A transformer's oil conservator is a lying drum, 480 mm outside with a 3 mm wall, and this part closes the end that carries the oil level gauge. The gauge hangs on two hollow M12 bolts, 150 above and 150 below the drum's axis, which reach 19.5 in from the outer face and seal there on flat copper rings of 16 outside diameter. It stands outdoors in rain and sun, must stay oil-tight, bears 50 kPa of vacuum while the oil is filled in, and has a rim that hands will touch; 200 are needed a year.

This end has to close the drum and also hold the gauge. One flat disc of S235, laser-cut, does both without welded bosses.

The gauge bolts set the thickness. At 12 mm the plate gives each M12 bolt a full diameter of thread, and the bolt still stands 7.5 into the drum. Strength asks for less: under 50 kPa a disc of 237 radius, taken as simply supported, sees 1.24 x 0.05 x 237² / 12² = 24 MPa in the middle, and the edge of a hole about twice the 19 MPa round it.

The disc is 545 across, so a ledge of 32.5 stands out all round the drum. The seam is then an open fillet that the welder reaches from outside. The two holes are drilled and tapped after cutting, 300 apart, and the flat face round them is the seat for the sealing rings. Both edges of the rim are broken by 0.5, for hands and for the paint.

The part in FreeCAD (millimetres):

```python
"""Gauge end."""

import FreeCAD as App
import Part
from FreeCAD import Vector

PLATE_BREAK = 0.5
GAUGE_END_D = 545
GAUGE_END_T = 12
GAUGE_CENTRES = 300
SIDES = (-1, 1)


def ring(d, bore, h, holes=()):
    """A disc, ring or tube on z = 0."""
    part = Part.makeCylinder(d / 2, h)
    if bore:
        part = part.cut(Part.makeCylinder(bore / 2, h))
    for x, y, hole in holes:
        part = part.cut(Part.makeCylinder(hole / 2, h, Vector(x, y, 0)))
    return part


flat = ring(GAUGE_END_D, 0, GAUGE_END_T, [(0, s * GAUGE_CENTRES / 2, 12) for s in SIDES])
size = PLATE_BREAK

# The rim edges of both flat faces
rims = [
    edge
    for edge in flat.Edges
    if isinstance(edge.Curve, Part.Circle) and abs(edge.Curve.Radius - GAUGE_END_D / 2) < 1e-6
]

result = flat.makeChamfer(size, rims)
Part.show(result)
```
